The upper body of a guide robot stands on one square steel tube, 38.1 mm outside with a 1.9 mm wall, and this part joins the tube's lower end to an aluminium deck 4.76 mm thick. With the tube's axis as datum, the deck offers four M6 threads at x ±40 and y ±40 mm, and their screws go in from above beside the standing tube. Somebody pushing the robot's shoulder with 90 N, 1.0 m above the deck, puts 90 N m into the joint in any direction; the robot works indoors, and 500 are built a year.

A flat plate welded under the tube does this job without any machining, so I laser cut it from 4.76 mm S235 and powder coat it together with the column.

The moment lifts two screws at a time: 90 N m / 0.08 m = 1,125 N for the pair. They act 21 mm from the tube's face, so the plate bends with 23,600 N mm over its 104 mm width. That is 60 MPa, a quarter of yield, and the plate stays stiff under a tall body.

The 104 mm square leaves 12 mm from each hole's centre to the edge, enough for a 10 mm screw head. There are 16 mm between the head and the line of the tube's face, so a hex key goes straight down. The holes are 6.6 mm.

A 10 mm hole in the middle vents the tube while it is welded.

The model, in CadQuery:

```python
"""Column foot."""

import cadquery as cq


def corners(w, h, at=(0, 0)):
    return [(at[0] + i * w / 2, at[1] + j * h / 2) for i in (-1, 1) for j in (-1, 1)]


PLATE = 4.76
CLEAR = {3: 3.4, 4: 4.5, 5: 5.5, 6: 6.6, 8: 9}  # ISO 273 medium
FOOT = 104
FOOT_HOLES = corners(80, 80)

size = (FOOT, FOOT)
points = FOOT_HOLES
d = CLEAR[6]

plate = (
    cq.Workplane("XY")
    .rect(*size)
    .extrude(PLATE)
    .edges("|Z")
    .fillet(8)
)
plate = plate.cut(cq.Workplane("XY").pushPoints(points).circle(d / 2).extrude(PLATE))
plate = plate.cut(cq.Workplane("XY").circle(10 / 2).extrude(PLATE))  # vents the tube while it is welded

result = plate
```
